We need the gripping surface for the jaws of a gripper that carries concrete test cubes of 100 and 150 mm. Two jaws face each other and hang downward, or lie level when a cube is laid on its side.

Take the jaw's flat aluminium bed as datum. It is 80 mm wide and runs 148 mm up from a lip at the jaw's tip. The lip stands 4 mm out from the bed and spans its width. The two beds are 222 mm apart when open, and each jaw can close by 55 mm. Leave at least 20 mm on each side of a large cube for approach.

Each jaw presses with 345 N. The large cube weighs 8.1 kg, and the arm may double that load when it lifts sharply. The concrete is rough and wet, with grit and traces of mould oil. Fitters replace worn surfaces on site. We use 600 a year.

The surface must grip wet concrete, survive oil and span both cube sizes. I choose nitrile rubber for the oil, 8 mm thick. Shut, the pads are 222 - 110 - 16 = 96 mm apart, so a 100 mm cube is clamped with 2 mm of travel left on each jaw. Open, they leave 28 mm on each side of a 150 mm cube. The pad also stands 4 mm proud of the lip, which keeps the aluminium off the concrete.

The outline is 78 x 144 mm, with 1 mm free on each side and 4 mm at the top. Its straight lower edge stands on the lip, which bears the cube's weight while the jaws hang; with them level, the glue bears it. At double load each pad carries 80 N, which needs a friction coefficient of 80 / 345 = 0.23; that is to be tested wet.

A plain rectangle with 3 mm corners can be die cut from strip, with no mould to pay for.

The part in build123d (millimetres):

```python
"""Jaw pad."""

from build123d import *

CENTRE = [(0, 0)]


def patch(size, plane=Plane.XY, corner=0, spots=CENTRE):
    """Circles or rectangles."""
    with BuildSketch(plane) as sketch:
        with Locations(*spots):
            if not isinstance(size, tuple):
                Circle(size / 2)
            elif corner:
                RectangleRounded(*size, corner)
            else:
                Rectangle(*size)
    return sketch.sketch


ADAPTER_T = 14
GRIPPER_H = 60
JAW_W = 80
JAW_TIP = 230
JAW_STEP = ADAPTER_T + GRIPPER_H
LIP_HIGH = 8
PAD_T = 8
PAD, PAD_CORNER = (JAW_W - 2, JAW_TIP - LIP_HIGH - JAW_STEP - 4), 3  # it stands on the jaw's lip, so that the glue bears no weight while the jaws hang

with BuildPart() as part:
    extrude(patch(PAD, corner=PAD_CORNER), PAD_T)

result = part.part
```
